In a press loader's swing drive, the gear's turning cup has to be joined to the arm. All heights are from the lower face of the crossed roller bearing between them. The cup's output face looks up at −1.2 mm; it has a 26 mm bore, 6.8 mm deep down to a narrower clamp ring, and takes eight M8 screws from below on a 40 mm circle, which reach 10.2 mm past the face. The bearing's inner ring has a 55 mm bore, is 15 mm high and has eight M5 threads on a 65 mm circle; its seal begins at 79 mm diameter and mustn't be touched. The arm's 12 mm aluminium plate lies on top, centred by a 30 mm bore, and its M5 screws go down into the ring. The peak torque is 304 N m, the tilt at rest about 75 N m, and an end stop can push the arm sideways with 10 kN. 300 a year.

All the seats are round and on one axis, so I turn it from C45 bar. Steel gives the M8 threads and dowel holes their strength in a short length.

From below: a 5 mm spigot centres the cup, a body of 54.98 mm fits the bearing, and a flange lies on the inner ring. The flange is 78 mm across, so it stays inside the seal, and 4 mm thick. The arm's M5 screws pass through it and clamp plate, hub and ring together. A 3 mm pilot centres the arm.

Between cup and hub the torque goes by friction: eight M8 screws of class 8.8 clamp with about 16 kN each, and at a friction of 0.15 they hold 8 × 16 × 0.15 × 20 = 384 N m, against the peak of 304. Between hub and arm, with its smaller M5 screws, I don't leave it to friction. Four 6 mm dowels on a 46 mm circle take 304 / (4 × 0.023) = 3.3 kN each, 117 MPa. A blow on the end stop can add 2.5 kN, so the worst one sees 205 MPa before the screws help. The dowel holes are 7 mm deep and sit at angles between the M8 threads. They are reamed together with the arm plate, so that all four bear. The hub is blackened.

The part in FreeCAD (millimetres):

```python
"""Output hub. Here z = 0 lies 62 mm below the bearing's lower face."""

import math
import FreeCAD as App
import Part
from FreeCAD import Vector


def ring(pcd, count, start=0):
    turns = [math.radians(start + 360 * k / count) for k in range(count)]
    return [(pcd / 2 * math.cos(a), pcd / 2 * math.sin(a)) for a in turns]


PITCH = {3: 0.5, 4: 0.7, 5: 0.8, 6: 1, 8: 1.25, 16: 2}
CLEARANCE = {3: 3.4, 4: 4.5, 5: 5.5, 6: 6.6, 8: 9, 16: 18}
LEAD_IN = 0.5  # chamfer at every seat, pilot and dowel hole
SLIP = 0.04  # play of a pilot, taken off the shaft
DOWEL = 6
SPLINE_W = 14
CUP_L = 23.8
CUP_BORE = 26
CUP_SCREWS = ring(40, 8)
ROLLER_BORE = 55
ROLLER_W = 15
ROLLER_INNER = ring(65, 8)
SPLINE_Z = 23
CUP_Z = SPLINE_Z + SPLINE_W + CUP_L  # the flexspline's output face
ROLLER_Z = 62
HUB_FLANGE, HUB_FLANGE_T, HUB_PILOT, HUB_PILOT_H, HUB_SPIGOT_H = 78, 4, 30, 3, 5  # the flange stays inside the roller bearing's seal
HUB_TOP = ROLLER_Z + ROLLER_W + HUB_FLANGE_T
HUB_DOWELS, HUB_DOWEL_DEPTH = ring(46, 4, 22.5), 7  # they take the peak torque without the screws' friction, at 120 MPa
UP, DOWN = Vector(0, 0, 1), Vector(0, 0, -1)


def drill(shape, spots, z, way, d, depth):
    """Holes that start at height z and run the given way."""
    return shape.cut([Part.makeCylinder(d / 2, depth, Vector(x, y, z), way) for x, y in spots])


def clear(shape, spots, z, way, size, depth):
    return drill(shape, spots, z, way, CLEARANCE[size], depth)


def tap(shape, spots, z, way, size, depth, blind=False):
    """A blind thread's core hole runs three pitches deeper."""
    shape = drill(shape, spots, z, way, size, depth)
    if blind:
        shape = drill(shape, spots, z, way, size - PITCH[size], depth + 3 * PITCH[size])
    return shape


def countersink(shape, spots, z, way, d, mouth):
    return shape.cut([Part.makeCone(mouth / 2, d / 2, (mouth - d) / 2, Vector(x, y, z), way) for x, y in spots])


def seat(shape, spots, z, way, d, depth):
    """A reamed or bored hole, H7, with its lead-in."""
    shape = drill(shape, spots, z, way, d, depth)
    return countersink(shape, spots, z, way, d, d + 2 * LEAD_IN)


def turned(*corners):
    """A body of revolution about z. A corner is (diameter, z)."""
    points = [Vector(d / 2, 0, z) for d, z in corners]
    section = Part.Face(Part.makePolygon(points + points[:1]))
    return section.revolve(Vector(0, 0, 0), Vector(0, 0, 1), 360)


spigot, body, pilot, flange = CUP_BORE - SLIP, ROLLER_BORE - SLIP / 2, HUB_PILOT - SLIP, HUB_TOP - HUB_FLANGE_T
low, high = CUP_Z - HUB_SPIGOT_H, HUB_TOP + HUB_PILOT_H
hub = turned(
    (0, low),
    (spigot - 2 * LEAD_IN, low), (spigot, low + LEAD_IN),
    (spigot, CUP_Z),
    (body - 2 * LEAD_IN, CUP_Z), (body, CUP_Z + LEAD_IN),
    (body, flange),
    (HUB_FLANGE, flange),
    (HUB_FLANGE, HUB_TOP - LEAD_IN), (HUB_FLANGE - 2 * LEAD_IN, HUB_TOP),
    (pilot, HUB_TOP),
    (pilot, high - LEAD_IN), (pilot - 2 * LEAD_IN, high),
    (0, high),
)
hub = tap(hub, CUP_SCREWS, CUP_Z, UP, 8, 12.5, blind=True)
hub = clear(hub, ROLLER_INNER, HUB_TOP, DOWN, 5, HUB_FLANGE_T)
hub = seat(hub, HUB_DOWELS, HUB_TOP, DOWN, DOWEL, HUB_DOWEL_DEPTH)

result = hub.removeSplitter()
Part.show(result)
```
